The sliding leg of a field robot is a hollow column, open at the top. Close it.

- The column is three steel plates, each 95 mm wide and 5 mm thick, set as a triangle. Their outer faces are 32.5 mm from the axis, and all three end at one height.
- Guide blocks sit on the outer faces below the top, so nothing may stand out past those faces.
- With the leg fully drawn in, a fixed plate comes down to 12 mm above the column's end.
- Guide forces try to shift the three plates against each other; the closure should tie them together.
- The foot has a 12 mm drain. Dew forms inside.
- Four a year.

A flat triangular plate on the column's end closes it and ties the three walls together when welded all round. Mild steel, 5 mm thick, matches the walls for welding and leaves 7 mm under the fixed plate at the end of the travel.

Its sides are 31.5 mm from the axis, 1 mm inside the walls' outer faces. That leaves a small ledge for the seam, but a bead of about 3 mm is wider than the ledge and swells out past the faces, so it must be ground flush with them after welding. The corners are cut off at 56 mm: the opening inside reaches 55 mm there, so it is still covered.

A 6 mm hole in the middle lets air through to the drain in the foot, so that the column can dry out. Outline and hole are cut by laser in one go.

The part in CadQuery (millimetres):

```python
"""Column cap."""

import math
import cadquery as cq

COLUMN_R = 32.5
FACES = (0, 120, 240)
LUG_T = 5


def triangle(side_r, tip_r):
    """Corners of a triangle with its sides side_r from the centre, one of them toward +y, and its tips cut off at tip_r."""
    half = (tip_r - side_r / 2) / math.cos(math.radians(30))
    return [
        (x * math.cos(a) - side_r * math.sin(a), x * math.sin(a) + side_r * math.cos(a))
        for a in map(math.radians, FACES)
        for x in (half, -half)
    ]


cap = (
    cq.Workplane("XY")
    .polyline(triangle(COLUMN_R - 1, 56))
    .close()
    .extrude(LUG_T)
    .faces(">Z")
    .workplane(origin=(0, 0, 0))
    .hole(6)  # vent
)

result = cap
```
